Each leg of our walking robot has two hinge axes at right angles, one upright and one level, 31 mm apart. Design the part that joins the two pairs of hinge cheeks between them.

Take its centre as datum, midway between the axes, with the leg's direction as normal.
- Two cheeks lie above and below, two left and right. Each fills the space from 16.3 to 20 mm from the centre, and is 14 mm wide with a 9 mm neck. The neck is 4.2 mm long, centred on your mid-plane.
- A 2 × 8 mm screw enters through the middle of each cheek, its head at 20 mm.
- The servo housings on both axes sweep to 13 mm from their axis, so 5 mm is left between them.
- Six servo wires, a bundle 3 mm thick, cross the middle with slack and must not be pinched.

With a drive stalled, the joint carries 0.46 N m of bending, about 13 N in each cheek of a pair. Indoors; 120 a year.

Five millimetres between the sweeping housings leave room for a flat ring 4 mm thick. It is PLA, printed flat, so the layers run round the ring and the cheeks' pull doesn't part them.

The ring is a 42 mm disc cut to 40 mm across its flats, with a 25 mm square window for the wires. Each side has a notch 9.2 mm wide and 3.7 mm deep. The cheek's neck drops in flush, and its shoulders lie over both faces of the ring. The lap carries the bending, and the screw only keeps the cheek in. Small round reliefs in the notch corners let square edges seat, and chamfers at the mouths help them in.

The screw's tip reaches 12 mm from the centre, but the window's edge is at 12.5. A 0.5 mm pad at each screw surrounds the tip, so it can't chafe the wires, and gives 4.3 mm of thread.

CAD program (build123d, mm):

```python
"""Cross piece."""

import math
from build123d import *

FIT, LEAD_IN, RELIEF_D = 0.1, 0.4, 1  # play a side in keys, chamfer, corner relief
PILOT_D = 1.7
YOKE_OUT, CHEEK_T = 20, 3.7
CROSS_T = 4
CROSS_D = 42
CROSS_WINDOW = 25
CROSS_WINDOW_R = 3
CROSS_PAD_W, CROSS_PAD_H = 5, 0.5  # over the tip of each cheek's screw; the servo housings' corners pass it by 0.7
CHEEK_NECK = 9
BOTH = (1, -1)


def mortise(x, y, length, width):
    """A square-cornered opening in the open sketch, with a relief at each corner."""
    with Locations((x, y)):
        Rectangle(length, width, mode=Mode.SUBTRACT)
        with GridLocations(length - RELIEF_D / 2, width - RELIEF_D / 2, 2, 2):
            Circle(RELIEF_D / 2, mode=Mode.SUBTRACT)


with BuildPart() as cross:
    with BuildSketch(Plane.XY.offset(-CROSS_T / 2)):
        Circle(CROSS_D / 2)
        Rectangle(2 * YOKE_OUT, 2 * YOKE_OUT, mode=Mode.INTERSECT)
        RectangleRounded(CROSS_WINDOW, CROSS_WINDOW, CROSS_WINDOW_R, mode=Mode.SUBTRACT)
        with PolarLocations(CROSS_WINDOW / 2, 4):
            SlotOverall(CROSS_PAD_W, 2 * CROSS_PAD_H, rotation=90)
        for side in BOTH:
            mortise(side * YOKE_OUT, 0, 2 * CHEEK_T, CHEEK_NECK + 2 * FIT)
            mortise(0, side * YOKE_OUT, CHEEK_NECK + 2 * FIT, 2 * CHEEK_T)
    extrude(amount=CROSS_T)
    mouth = math.hypot(YOKE_OUT, CHEEK_NECK / 2 + FIT)
    chamfer([edge for edge in cross.edges().filter_by(Axis.Z) if abs(edge.center().length - mouth) < 0.01], LEAD_IN)
    for turn in ((90, 0, 0), (0, 90, 0)):
        Cylinder(PILOT_D / 2, CROSS_D, rotation=turn, mode=Mode.SUBTRACT)

result = cross.part
```
